In a spraying robot's cabinet, a plastic basin with a tank on top must stay in place while the robot drives. It lifts out for cleaning. Your part locates it and also holds the cabinet down.

Datum: centre of the cabinet floor. The basin is 240 mm wide (x) and 190 mm long (y), centred, with all edges rounded to 12 mm. The floor is 4 mm plastic on a steel deck. M6 screws go down into the deck at (±133, ±72), each through a 12 mm hole with a rubber ring that stands 1 mm proud and must be pressed flat. Drain grommets, 30 mm across, sit at (±141, 0) and must stay free.

Basin, tank and liquid weigh 17 kg. Hard braking or turning pushes them with about 40 N. Chlorinated spills reach the floor. Make 200 a year.

Spills decide the material: stainless 316, passivated, 1.21 mm thick. It sits outside the basin, but the drain grommets' rims stand 2 mm above the floor, so the last of a spill stays there and creeps under the sheet. Chlorides trapped like that pit 304. 316 resists them better, but is not immune, and no cloth reaches under the sheet: whenever the basin is out, rinse the floor with clean water to thin what is trapped, then wipe it dry.

The seat is a flat cross whose four ends turn up as lips. They stand 1.2 mm off the basin on each side, so it drops in easily. Each lip is 22 mm high: the basin's 12 mm edge radius would ride over a low one, and this leaves about 9 mm against straight wall.

The side lips are 94 mm wide and keep more than 3 mm off the drain grommets. With all 40 N at its top, one sees 40 × 22 / 23 = 38 MPa. The front and rear lips are 200 mm wide.

Four ears, 40 mm wide, reach out past the basin to the screws. They cover the rubber rings and press them flat, so the same screws seal and clamp the floor. Blank and holes are laser cut, then bent four times.

The model, in FreeCAD:

```python
"""Basin seat. Its four lips hold the basin; its ears clamp the cabinet's floor to the deck."""

import FreeCAD as App
import Part
from FreeCAD import Vector

SKIN = 1.21
SKIN_R = 1.5
CLEAR = {3: 3.4, 4: 4.5, 6: 6.6}  # ISO 273 medium


def corners(x, y):
    return [(i * x, j * y) for i in (1, -1) for j in (1, -1)]


CAB_SCREWS = corners(133, 72)
BASIN = (240, 190, 182)


def holes(spots, d, reach=5):
    """Round holes that reach so far to each side of the plane."""
    return [Part.makeCylinder(d / 2, 2 * reach, Vector(u, v, -reach)) for u, v in spots]


def pad(size, r, height, spots=((0, 0),)):
    """Rounded blocks that stand on the plane."""
    blocks = []
    for u, v in spots:
        block = Part.makeBox(size[0], size[1], height, Vector(u - size[0] / 2, v - size[1] / 2, 0))
        upright = [e for e in block.Edges if abs(e.BoundBox.ZLength - height) < 1e-3]
        blocks.append(block.makeFillet(r, upright))
    return blocks


def folded(x, lip, reach, t, r):
    """A bent sheet with a lip at -x and at x, that reaches so far to each side along Y."""
    points = [
        (-x, lip), (-x, 0), (x, 0), (x, lip),
        (x - t, lip), (x - t, t), (-x + t, t), (-x + t, lip),
    ]
    section = Part.makePolygon([Vector(u, -reach, w) for u, w in points + points[:1]])
    sheet = Part.Face(section).extrude(Vector(0, 2 * reach, 0))
    for z, radius in ((0, r + t), (t, r)):
        bends = [
            e for e in sheet.Edges
            if len(e.Vertexes) == 2
            and abs(e.Length - 2 * reach) < 1e-3
            and abs(e.CenterOfMass.y) < 1e-3
            and abs(e.CenterOfMass.z - z) < 1e-3
            and abs(e.CenterOfMass.x) > x - t - 1e-3
        ]
        sheet = sheet.makeFillet(radius, bends)
    return sheet


x, y, lip = BASIN[0] / 2 + 1.2 + SKIN, BASIN[1] / 2 + 1.2 + SKIN, 22
part = folded(y, lip, 100, SKIN, SKIN_R).rotated(Vector(0, 0, 0), Vector(0, 0, 1), 90)
ears = pad((290, 40), 5, SKIN, [(0, CAB_SCREWS[0][1]), (0, -CAB_SCREWS[0][1])])
part = part.multiFuse([folded(x, lip, 47, SKIN, SKIN_R)] + ears).removeSplitter()
part = part.cut(holes(CAB_SCREWS, CLEAR[6]))

result = part
Part.show(result)
```
